A joint reducer's output turns the arm's link with 835 N m, under 880 N m of tilting. Distances run from its output face. The link has a 102 mm recess and six M10 screws, 15 mm deep: two opposite at 32.5 mm radius, four at 35 mm, 31.5° to either side. A lip seal runs on 102 mm from 5.5 to 12.5 mm; a main bearing's 88 mm bore starts at 16 mm. Two crankshafts, 26.75 mm off the axis, square to the first two screws' line, carry 40.8 mm gears from 4.5 to 11 mm and 30 mm bearing cups from 15 to 23 mm. A 16.8 mm pinion passes through. A removable plate at 47.1 mm carries the cranks' other ends and half the torque, and must return exactly. Its connection passes through two discs, which circle by 1 mm: their windows run from 16 to 43 mm from the axis, 20.8 mm clear of the cranks'. Yearly: 3,000.

Half the torque arrives from the rear plate, so the connection has to be stiff. Two posts, forged in one with the flange from 42CrMo4, fill the room between the cranks: wedges 76° wide, from 17.5 to 41.5 mm radius, with 0.8 mm fillets at the root.

Each post takes two M8 threads, 18 mm deep, and a taper pin's hole that puts the plate back in place. The cup seats are finished together with the plate, so that both ends of a crank line up.

The gears sit in 42 mm pockets with 0.6 mm around them. The pockets stop at 11.7 mm, leaving 2.1 mm of steel ahead of the circlip groove that backs each cup. The seats are 29.985 mm, a press fit, since a loose cup would be play at the output. Between them and the main bearing's seat 2.3 mm remains, 2.0 mm at the grinding relief. An 18 mm hole passes the pinion.

CAD program (build123d, mm):

```python
"""Carrier."""

from collections import namedtuple
from math import cos, isclose, radians, sin, tan
from build123d import *

Corner = namedtuple("Corner", "r z chamfer fillet", defaults=(0, 0))
Thread = namedtuple("Thread", "d pitch drill mouth")
EDGE = 0.5
SMALL_EDGE = 0.3
RELIEF_W, RELIEF_DEPTH = 2, 0.3  # run-out for the wheel at a ground seat
CRANK_R = 26.75
MAIN_BORE = 88
MAIN_W = 10
TAPER_OD = 30
TAPER_W = 10
MAIN_SEAT_D = MAIN_BORE + 0.02
CUP_SEAT_D = TAPER_OD - 0.015
BORE_CLIP_T, BORE_GROOVE_D, BORE_GROOVE_W = 1.2, 31.4, 1.3  # DIN 472 30 x 1.2
WASHER_T = 1
PINS_Z, PINS_W = 26, 20.6
LENGTH = 65
PINS_END = PINS_Z + PINS_W
CARRIER_SHOULDER = PINS_Z - MAIN_W
CARRIER_FLOOR, PLATE_Z = PINS_Z - 0.5, PINS_END + 0.5
FRONT_CONE = PINS_Z - WASHER_T
FRONT_CUP = FRONT_CONE - TAPER_W
FRONT_CLIP = FRONT_CUP - BORE_CLIP_T
FRONT_GROOVE = FRONT_CLIP
OUTPUT_D, OUTPUT_EDGE = 102, 0.8  # h7 spigot and seal land
POCKET_D, POCKET_DEPTH, OPENING_D = 42, 11.7, 31  # the depth leaves the circlip's groove its edge
PASSAGE_D = 18  # the pinion passes through
OUTPUT_TAP = Thread(10, 1.5, 8.5, 10.3)
SCREW_TAP = Thread(8, 1.25, 6.8, 8.5)  # M8
OUTPUT_INNER_R, OUTPUT_OUTER_R, OUTPUT_ANGLE = 32.5, 35, 31.5
OUTPUT_THREAD, OUTPUT_DRILLED = 15, 19
POST_INNER, POST_OUTER, POST_ANGLE, POST_CORNER, POST_ROOT = 17.5, 41.5, 38, 5, 0.8
SCREW_R = 31
SCREW_ANGLE = 22
SCREW_THREAD = 18
SCREW_DRILLED = 22
TAPER_PIN_R, TAPER_PIN_D, TAPER_PIN_L, PIN_TAPER = 35, 6, 30, 1 / 50  # ISO 8736; the plate goes back where it was when the pair was ground
TAPER_PIN_Z, TAPER_PIN_GRIP = LENGTH - 2 - TAPER_PIN_L, 0.01  # its small end, and how tight it is driven
PIN_HOLE_DRILL, PIN_HOLE_END, PIN_HOLE_FLOOR, PIN_HOLE_MOUTH = 5.8, TAPER_PIN_Z - 2, TAPER_PIN_Z - 4, 7.2
DRILL_POINT = 140
FROM_BELOW = (Align.CENTER, Align.CENTER, Align.MIN)
FROM_ABOVE = (Align.CENTER, Align.CENTER, Align.MAX)


def polar(r, angle):
    return r * cos(radians(angle)), r * sin(radians(angle))


def fourfold(r, angle):
    """Four places, mirrored about X and Y."""
    return [polar(r, a) for a in (angle, 180 - angle, 180 + angle, -angle)]


CRANKS = [(0, CRANK_R), (0, -CRANK_R)]
OUTPUT_HOLES = [(OUTPUT_INNER_R, 0), (-OUTPUT_INNER_R, 0), *fourfold(OUTPUT_OUTER_R, OUTPUT_ANGLE)]
SCREWS = fourfold(SCREW_R, SCREW_ANGLE)
TAPER_PINS = [(TAPER_PIN_R, 0), (-TAPER_PIN_R, 0)]
CARRIER_OUTSIDE = [
    Corner(OUTPUT_D / 2, 0, OUTPUT_EDGE), Corner(OUTPUT_D / 2, CARRIER_SHOULDER, SMALL_EDGE),
    Corner(MAIN_SEAT_D / 2, CARRIER_SHOULDER), Corner(MAIN_SEAT_D / 2, CARRIER_FLOOR, EDGE)]
CARRIER_BORE = [
    Corner(OPENING_D / 2, 0), Corner(OPENING_D / 2, POCKET_DEPTH),
    Corner(PASSAGE_D / 2, POCKET_DEPTH, EDGE), Corner(PASSAGE_D / 2, CARRIER_FLOOR, EDGE)]
PIN_HOLE = [(round((TAPER_PIN_D - TAPER_PIN_GRIP + (z - TAPER_PIN_Z) * PIN_TAPER) / 2, 3), z) for z in (PIN_HOLE_END, LENGTH)]


def half_section(corners):
    """A sketch to revolve about Z, with its chamfers and fillets."""
    corners = [Corner(*c) for c in corners]
    with BuildSketch(Plane.XZ) as section:
        with BuildLine():
            Polyline([(c.r, c.z) for c in corners], close=True)
        make_face()
        for c in corners:
            vertex = section.vertices().sort_by_distance((c.r, c.z, 0))[0]
            if c.chamfer:
                chamfer(vertex, c.chamfer)
            if c.fillet:
                fillet(vertex, c.fillet)
    return section.sketch


def band(bore, outside, z, width):
    """The half section of a plain ring or groove."""
    return half_section([(bore / 2, z), (outside / 2, z), (outside / 2, z + width), (bore / 2, z + width)])


def mouths(builder, d, *stations):
    """The round edges of diameter d at these stations."""
    return [e for e in builder.edges().filter_by(GeomType.CIRCLE)
            if isclose(e.radius, d / 2) and any(isclose(e.arc_center.Z, z) for z in stations)]


def blind_hole(d, depth, drill, drilled, mouth):
    """A tapped hole that runs from z = 0 toward +Z, with its chamfer and the drill's point."""
    point = drill / 2 / tan(radians(DRILL_POINT / 2))
    with BuildPart() as hole:
        revolve(half_section([(0, 0), (mouth / 2, 0), (d / 2, (mouth - d) / 2), (d / 2, depth), (drill / 2, depth),
                              (drill / 2, drilled), (0, drilled + point)]), Axis.Z)
    return hole.part


def taper_pin_hole():
    """One hole through the rear plate and into a post."""
    point = PIN_HOLE_DRILL / 2 / tan(radians(DRILL_POINT / 2))
    with BuildPart() as hole:
        revolve(half_section([(0, PIN_HOLE_FLOOR - point), (PIN_HOLE_DRILL / 2, PIN_HOLE_FLOOR), (PIN_HOLE_DRILL / 2, PIN_HOLE_END),
                              *PIN_HOLE, (0, LENGTH)]), Axis.Z)
        with Locations((0, 0, LENGTH)):
            Cone(0, PIN_HOLE_MOUTH / 2, PIN_HOLE_MOUTH / 2, align=FROM_ABOVE)
    return hole.part


def post_outline(gap=0):
    """The post on +X; a gap, unused here, would widen it all round."""
    inner = (POST_INNER, POST_INNER * tan(radians(POST_ANGLE)))
    outer = polar(POST_OUTER, POST_ANGLE)
    with BuildSketch() as outline:
        with BuildLine():
            Polyline(outer, inner, (inner[0], -inner[1]), (outer[0], -outer[1]))
            ThreePointArc((outer[0], -outer[1]), (POST_OUTER, 0), outer)
        make_face()
        fillet(outline.vertices(), POST_CORNER)
        if gap:
            offset(amount=gap)
    return outline.sketch


with BuildPart() as carrier:
    revolve(half_section(CARRIER_OUTSIDE + CARRIER_BORE[::-1]), Axis.Z)
    revolve(band(MAIN_BORE - 2 * RELIEF_DEPTH, MAIN_BORE + 1, CARRIER_SHOULDER, RELIEF_W), Axis.Z, mode=Mode.SUBTRACT)
    with BuildSketch(Plane.XY.offset(CARRIER_FLOOR)):
        with PolarLocations(0, 2):
            add(post_outline())
    extrude(amount=PLATE_Z - CARRIER_FLOOR)
    floor = carrier.faces().filter_by(Plane.XY).sort_by_distance((0, CRANK_R, CARRIER_FLOOR))[0]
    fillet([e for w in floor.inner_wires() if len(w.edges()) > 1 for e in w.edges()], POST_ROOT)
    with Locations(*CRANKS):
        Cylinder(POCKET_D / 2, POCKET_DEPTH, align=FROM_BELOW, mode=Mode.SUBTRACT)
        Cylinder(CUP_SEAT_D / 2, CARRIER_FLOOR, align=FROM_BELOW, mode=Mode.SUBTRACT)
        with Locations((0, 0, FRONT_GROOVE)):
            Cylinder(BORE_GROOVE_D / 2, BORE_GROOVE_W, align=FROM_BELOW, mode=Mode.SUBTRACT)
    chamfer(mouths(carrier, CUP_SEAT_D, POCKET_DEPTH, CARRIER_FLOOR), SMALL_EDGE)
    with Locations(*OUTPUT_HOLES):
        add(blind_hole(OUTPUT_TAP.d, OUTPUT_THREAD, OUTPUT_TAP.drill, OUTPUT_DRILLED, OUTPUT_TAP.mouth), mode=Mode.SUBTRACT)
    with Locations(*[Location((x, y, PLATE_Z), (180, 0, 0)) for x, y in SCREWS]):
        add(blind_hole(SCREW_TAP.d, SCREW_THREAD, SCREW_TAP.drill, SCREW_DRILLED, SCREW_TAP.mouth), mode=Mode.SUBTRACT)
    with Locations(*TAPER_PINS):
        add(taper_pin_hole(), mode=Mode.SUBTRACT)

result = carrier.part
```
